- Sits between a drone's propeller and the slit cone that grips its motor shaft: it closes the cone and seats the propeller.
- Datum: top of the motor's bell, z = 0; the sleeve must not touch it.
- Cone: 6.6 mm across at z 0.4, narrowing to 5 at z 6, then a 5 mm stem.
- Propeller hub: polycarbonate, 13.4 mm across, lower face at z 8. That face has three arc pockets, each 70 degrees long between the centres of its round ends, between radius 3.85 and 5.35.
- Three moulding scars, up to 0.5 mm high, stand on the face within 3.1 mm of the axis.
- Clamping force 450 N; keep the hub's face under 15 MPa.
- Torque 0.09 N m, passed by friction.
- 20,000 needed yearly.

The sleeve is squeezed from above and burst from within. I turn it in 6061-T6, with the taper and the outside in one chucking and the propeller's seat faced in a second.

The taper follows the cone at about 8 degrees a side, from 6.49 mm at the mouth to a 5.2 mm bore. Without any help from friction, 450 N spreads it with 3,150 N. On walls averaging 1.3 mm over 4.5 mm of height that is about 86 MPa, well inside the alloy's strength. So the body can stay at 8.5 mm.

At the top a flange 12 mm across and 1.5 thick seats the hub. A recess 7 mm across and 0.7 deep lets the moulding scars stand free, so the hub sits flat. Less the pockets, 44 mm² remain, at 10 MPa. At a friction of 0.1 this face alone holds 0.22 N m.

The sleeve is 7.2 mm high and clears the bell by 0.8.

The model, in build123d:

```python
"""Collet sleeve. Its lower end is at z = 0 here, 0.8 above the bell's top.

COLLET_Z and SLEEVE_Z are heights above the motor's mounting face, which lies 27 below the bell's top.
"""

from build123d import *

LEAD_IN = 0.3
STEM_D = 5
COLLET_D = 6.6
COLLET_Z = 27.4
TAPER_L = 5.6
SLEEVE_D, SLEEVE_BORE, SLEEVE_Z, SLEEVE_H = 8.5, 5.2, 27.8, 7.2
SLEEVE_FLANGE_D, SLEEVE_FLANGE_T = 12, 1.5
SCAR_ROOM_D, SCAR_ROOM_H = 7, 0.7  # recess in the sleeve's seat: the propeller's gate scars, up to 0.5 high, stand free in it
DOWN = (Align.CENTER, Align.CENTER, Align.MAX)


def collet_radius(z):
    return (COLLET_D - (COLLET_D - STEM_D) * z / TAPER_L) / 2


def sleeve_taper():
    """The seat for the collet's cone, (radius, z) at both ends."""
    lift = SLEEVE_Z - COLLET_Z
    return [(collet_radius(lift), 0), (SLEEVE_BORE / 2, TAPER_L * (COLLET_D - SLEEVE_BORE) / (COLLET_D - STEM_D) - lift)]


under = SLEEVE_H - SLEEVE_FLANGE_T
with BuildPart() as sleeve:
    with BuildSketch(Plane.XZ):
        Polygon((SLEEVE_D / 2 - LEAD_IN, 0), (SLEEVE_D / 2, LEAD_IN), (SLEEVE_D / 2, under), (SLEEVE_FLANGE_D / 2, under), (SLEEVE_FLANGE_D / 2, SLEEVE_H),
                (SLEEVE_BORE / 2, SLEEVE_H), *reversed(sleeve_taper()), align=None)
    revolve()
    with Locations((0, 0, SLEEVE_H)):
        Cylinder(SCAR_ROOM_D / 2, SCAR_ROOM_H, align=DOWN, mode=Mode.SUBTRACT)

result = sleeve.part
```
